Hands can reach a belt's idler wheel from below a machine's beam. A cover must keep fingers out of it. Heights are above the flat plate that carries the axle; the wheel's nominal axis is the other datum.

- Wheel: 32 mm across its flanges, from 3 to 25 mm high. The axle's 22 mm head ends at 31 mm.
- For tensioning, the wheel shifts up to 3 mm either way along the belt and up to 3 mm away from the fixing threads.
- Two belt strands leave on one side, their inner faces 13.7 mm to each side of the axis. They are 16 mm wide, 2.7 mm thick with their teeth, and centred 14 mm high.
- Fixing: two M4 threads in the plate, 18 mm to each side along the belt and 28 mm from the axis.
- A moving cable chain passes 25 mm from the axis, opposite the threads. A carriage comes to 38 mm on the belt's side. Headroom is 60 mm, under a bellows that folds back once its end cap is unscrewed.
- Volume: 120 a year.

At 120 a year a mould doesn't pay, and a box with a roof, slots and a foot is awkward to fold this small. Sintered PA12 makes it in one piece, built roof down.

The box is 48 x 46 mm outside with 2.5 mm walls. Its side lies 23 mm from the axis, 2 mm short of the cable chain. Inside, the wheel keeps 2.5 mm along the belt and 1.5 mm across it when the axle is turned to the end of its throw. The roof's underside is 36 mm high, 5 mm above the axle's head.

Two 9 mm slots, open to the plate, let the belt out and let the guard be lifted off with the belt in place. To pass over the axle's head it needs 69.5 mm of height, so the bellows must be folded back first. Each strand has 1.8 mm to its slot's outer edge. At the end of the wheel's throw one would rub there, so the wheel must be set nearer the middle. A 5 mm thick foot reaches out to the two screws, which stay outside the box where a key can reach them.

CAD program (build123d, mm):

```python
"""Idler guard. The plate's face lies at z = 20, the wheel's nominal axis at x = y = 0, and the belt leaves along +x."""

import math
from typing import NamedTuple
from build123d import *

Z = Vector(0, 0, 1)
BOTH = (-1, 1)
BELT_SLOT = 9
PULLEY_D = 27.4
PULLEY_Z = (23, 45)
SHAFT_END = 53
GUARD_WALL, GUARD_TOP, IDLER_GUARD = 2.5, SHAFT_END + 5.5, (24, 23)
PITCH = {2: 0.4, 3: 0.5, 4: 0.7, 5: 0.8, 6: 1, 8: 1.25, 10: 1.5, 12: 1.75, 16: 2}
CLEAR = {3: 3.4, 4: 4.5, 5: 5.5, 6: 6.6, 8: 9, 10: 11}
CAP_HEAD = {3: (5.5, 2.5), 4: (7, 3), 5: (8.5, 4), 6: (10, 5), 8: (13, 6), 10: (16, 8)}


def frame(at, z=Z, x=None):
    return Location(Plane(origin=at, z_dir=z, x_dir=x))


def point(place, at):
    return (place * Pos(Vector(at))).position


def heading(place, way):
    return point(place, way) - place.position


class Screws(NamedTuple):
    """Like screws that point one way. They bear at the points `at`, and pass `grip` of material before their thread."""
    kind: str
    d: int
    length: float
    grip: float
    way: Vector
    at: list
    sunk: float = 0

    @property
    def name(self):
        return f"{self.kind} screw M{self.d}x{self.length}"

    @property
    def depth(self):
        return math.ceil(self.length - self.grip + 1.5 * PITCH[self.d])

    def places(self):
        return [frame(p, -self.way) for p in self.at]

    def moved(self, place):
        return self._replace(way=heading(place, self.way), at=[point(place, p) for p in self.at])

    def threads(self, through=0):
        mouths = [Vector(p) + self.way * self.grip for p in self.at]
        return [thread(self.d, p, p + self.way * (through or self.depth)) for p in mouths]


def thread(d, start, end, male=False, pitch=None):
    return {"male": male, "d": d, "pitch": pitch or PITCH[d], "from": Vector(start), "to": Vector(end)}


def block(x, y, z, mode=Mode.ADD):
    with Locations((min(x), min(y), min(z))):
        Box(abs(x[1] - x[0]), abs(y[1] - y[0]), abs(z[1] - z[0]), align=Align.MIN, mode=mode)


def boss(d, z0, z1, places=(Location(),), mode=Mode.ADD):
    with Locations(*[place * Pos(0, 0, (z0 + z1) / 2) for place in places]):
        Cylinder(d / 2, abs(z1 - z0), mode=mode)


def bore(d, z0, z1, places=(Location(),)):
    boss(d, z0, z1, places, Mode.SUBTRACT)


def outline(points, plane=Plane.XY):
    """A sketch through points (u, v), or (u, v, corner radius)."""
    corners = [p[:2] for p in points]
    turning = sum(a[0] * b[1] - b[0] * a[1] for a, b in zip(corners, corners[1:] + corners[:1]))
    with BuildSketch(plane) as sketch:
        Polygon(*corners[:: 1 if turning > 0 else -1], align=None)
        for u, v, radius in (p for p in points if len(p) == 3):
            fillet(sketch.vertices().sort_by_distance((u, v, 0))[0], radius)
    return sketch.sketch


def pane(u, v, radius=0, plane=Plane.XY):
    corners = [(u[0], v[0]), (u[1], v[0]), (u[1], v[1]), (u[0], v[1])]
    return outline([(*p, radius) if radius else p for p in corners], plane)


def clearance(*sets):
    for s in sets:
        bore(CLEAR[s.d], -s.grip, 0, s.places())
        if s.sunk:
            bore(math.ceil(CAP_HEAD[s.d][0] + 1), 0, s.sunk, s.places())


IDLER_GUARD_SCREWS = Screws("Cap", 4, 10, 5, -Z, [(s * 18, -28, PULLEY_Z[0] + 2) for s in BOTH])


def belt_slots(side, z):
    for s in BOTH:
        block((0, side * 60), (s * (PULLEY_D - BELT_SLOT) / 2, s * (PULLEY_D + BELT_SLOT) / 2), (z, PULLEY_Z[1]), Mode.SUBTRACT)


AXLE_Z = (PULLEY_Z[0] - 3, PULLEY_Z[1] - 1)

(x, y), base = IDLER_GUARD, Plane.XY.offset(AXLE_Z[0])
with BuildPart() as part:
    extrude(pane((-x, x), (-35, 0), 3, base), IDLER_GUARD_SCREWS.grip)
    for inset, mode in ((0, Mode.ADD), (GUARD_WALL, Mode.SUBTRACT)):
        extrude(pane((inset - x, x - inset), (inset - y, y - inset), 4 - inset, base), GUARD_TOP - AXLE_Z[0] - inset, mode=mode)
    belt_slots(1, AXLE_Z[0])
    clearance(IDLER_GUARD_SCREWS)

result = part.part
```
